The top front panel of an indoor cabinet air conditioner closes its supply-air chamber and carries grille and display; 2,000 are needed a year. From the middle of the panel's lower edge, with the next panel ending 1 mm below, the shell is 796 wide and 614 high, and M4 standoffs hold the panel's back 2 mm off it over foam, 386 either side at 81 and 439 up, and at 0 and 302 either side, 604 up. Centred 449 up, a 620 x 204 grille's neck passes through, 623 x 207 outside with pin heads to 314 either side, and its M4 weld studs with 5.5 flanges stand 338 either side, 90 above and below; a 94 square display case with a 73 square keypad lies behind, centred 65 up, its M4 nuts 95 either side at 117 up.

The panel has to close the shell's front and top edge, and hold grille and display. It is laser cut and folded from 1.5 galvanised steel, which needs no die at 2,000 a year, then powder coated.

Outside it measures 800 x 616. Returns of 15 at both sides and over the roof stiffen the sheet and cover the foam, with 0.5 of play round the shell. The side returns end 3.5 below the top, and the top one 3.5 inside each side, so no flange runs into a crossing bend.

Nine 4.5 holes take the M4 screws, seven into the shell and two for the display. The grille's opening is 632 x 210, which leaves 1.5 above and below the neck and about 2 beside the pin heads. Its stud holes are 6.5, to clear the 5.5 flanges and their weld beads.

The display window is 86 square. It leaves 6.5 round the keypad and laps the case by 4 on each side, so the case can bear on the panel's back.

The part in OpenSCAD (millimetres):

```openscad
// Upper panel. Heights count from the cabinet's foot: the panel's lower edge lies at z = 1284, its outer face at y = 0.

$fn = 96;
eps = 0.01;

T = 1.5;
RELIEF = 2 * T + 0.5;  // a flange ends this far short of a crossing fold
CLEAR_M4 = 4.5;
STUD_HOLE = 6.5;
WIDTH = 800;
HEIGHT = 1900;
WRAP = 15;  // the panels' return round the shell
X_SCREW = 386;
CROSS_SCREWS = [-302, 0, 302];
SIDE_SCREWS = [for (k = [0, 1]) 1365 + k * 358];
Z_TOP_ROW = 1888;
Z_UPPER = 1284;
Z_GRILLE = 1733;
GRILLE = [620, 204];
GRILLE_WINDOW = [GRILLE[0] + 12, GRILLE[1] + 6];  // it passes the neck and the pins' heads
GRILLE_STUDS = [for (x = [-338, 338], z = [-90, 90]) [x, z]];
Z_DISPLAY = 1349;
DISPLAY_WINDOW = 86;
DISPLAY_R = 5;
DISPLAY_SCREWS = [[-95, 52], [95, 52]];

FRONT_SCREWS = concat(
    [for (side = [-1, 1], z = SIDE_SCREWS) [side * X_SCREW, z]],
    [for (x = CROSS_SCREWS) [x, Z_TOP_ROW]]
);

// Rectangle standing on y = 0, with its two lower corners rounded.
module tray(w, h, r) {
    hull() {
        for (side = [-1, 1])
            translate([side * (w / 2 - r), r]) circle(r);
        translate([-w / 2, h - 1]) square([w, 1]);
    }
}

// Square from the origin, with the corner at the origin rounded.
module corner(leg, r) {
    hull() {
        translate([r, r]) circle(r);
        translate([leg - 1, 0]) square([1, leg]);
        translate([0, leg - 1]) square([leg, 1]);
    }
}

// Sections of the folded sheet; the inside radius of a fold is T.
module channel_section() {
    difference() {
        tray(WIDTH, WRAP, 2 * T);
        translate([0, T]) tray(WIDTH - 2 * T, WRAP, T);
    }
}

module angle_section() {
    difference() {
        corner(WRAP, 2 * T);
        translate([T, T]) corner(WRAP, T);
    }
}

// A panel that wraps round the shell and over the roof.
module panel_blank() {
    translate([0, 0, Z_UPPER])
        linear_extrude(HEIGHT - RELIEF - Z_UPPER) channel_section();
    translate([-(WIDTH / 2 - RELIEF), 0, HEIGHT])
        rotate([90, 0, 90])
            linear_extrude(WIDTH - 2 * RELIEF) mirror([0, 1]) angle_section();
}

// Cuts a sketch in x and z through the front sheet.
module front_cut() {
    translate([0, T + eps, 0])
        rotate([90, 0, 0])
            linear_extrude(T + 2 * eps) children();
}

module circles(d, centres) {
    for (c = centres)
        translate(c) circle(d = d);
}

difference() {
    panel_blank();
    front_cut() {
        circles(CLEAR_M4, FRONT_SCREWS);
        translate([0, Z_GRILLE]) {
            square(GRILLE_WINDOW, center = true);
            circles(STUD_HOLE, GRILLE_STUDS);
        }
        translate([0, Z_DISPLAY]) {
            offset(r = DISPLAY_R)
                square(DISPLAY_WINDOW - 2 * DISPLAY_R, center = true);
            circles(CLEAR_M4, DISPLAY_SCREWS);
        }
    }
}
```
